Two feet carry an oil-filled transformer on its steel skid, outdoors. We need 600 a year.

- Datum: the back of the skid's outer bearer, x toward the switchgear housing, z 0 on the bearers.
- The bearers' flat tops lie at x 0 to 65 and 701 to 766.
- The housing's wall stands at x 750, and the foot must stay short of it.
- The tank's floor, 12 thick, covers x 82 to 744. Its underside is at z 60, the height of the anchor angles beside the feet.
- Above each foot a cradle 100 wide, from x 112 to 682, brings down half the weight of core and coils.
- Load: the transformer weighs about 5.5 t with oil, by estimate, so 27 kN a foot.

Each foot is a short beam between two bearers, with 636 mm free. I lay a 120 × 60 × 8 channel on its back, flanges up. The 120 mm back sits flat on the bearers, and the floor closes the open side into a box. The flanges stand 104 mm apart, one just outside each edge of the cradle, so the floor plate hardly bends under it.

With the load spread evenly, the moment is 27,000 × 636 / 8 = 2.15 kN m. The channel alone has 14,100 mm³, which gives 152 MPa against a yield of 235. The welded floor lowers that further.

At 726 mm long, from x 20 to 746, it rests 45 mm on each bearer and stops 4 mm before the housing.

Rolled S235 channel needs only two saw cuts. The standard range has no 120 × 60 that is 8 thick all round, as drawn, so order UPE 120: its flanges are 8 thick and its back 5. It has 13,800 mm³, which gives 156 MPa, and its flanges still stand 104 mm apart. It is painted after welding, with the tank.

The part in FreeCAD (millimetres):

```python
"""Tank foot.

x = 0 is its outer end, at x 20 from the brief's datum; y = 0 is its middle, z = 0 the bearers' tops.
SKID_X and FOOT_X are measured from the housing's wall.
"""

import FreeCAD as App
import Part
from FreeCAD import Vector

RIGHT = Vector(1, 0, 0)
UP = Vector(0, 0, 1)
SKID_X = -750
FOOT = FOOT_W, FOOT_H, FOOT_T = 120, 60, 8
FOOT_X = (SKID_X + 20, -4)


def channel(section, origin, u_dir, v_dir):
    """A rolled channel: its back runs from the origin along v, its flanges point along u."""
    high, wide, t = section
    points = [(0, 0), (wide, 0), (wide, t), (t, t), (t, high - t), (wide, high - t), (wide, high), (0, high), (0, 0)]
    return Part.Face(Part.makePolygon([origin + u_dir * u + v_dir * v for u, v in points]))


profile = channel(FOOT, Vector(0, FOOT_W / 2, 0), UP, Vector(0, -1, 0))

result = profile.extrude(RIGHT * (FOOT_X[1] - FOOT_X[0]))
Part.show(result)
```
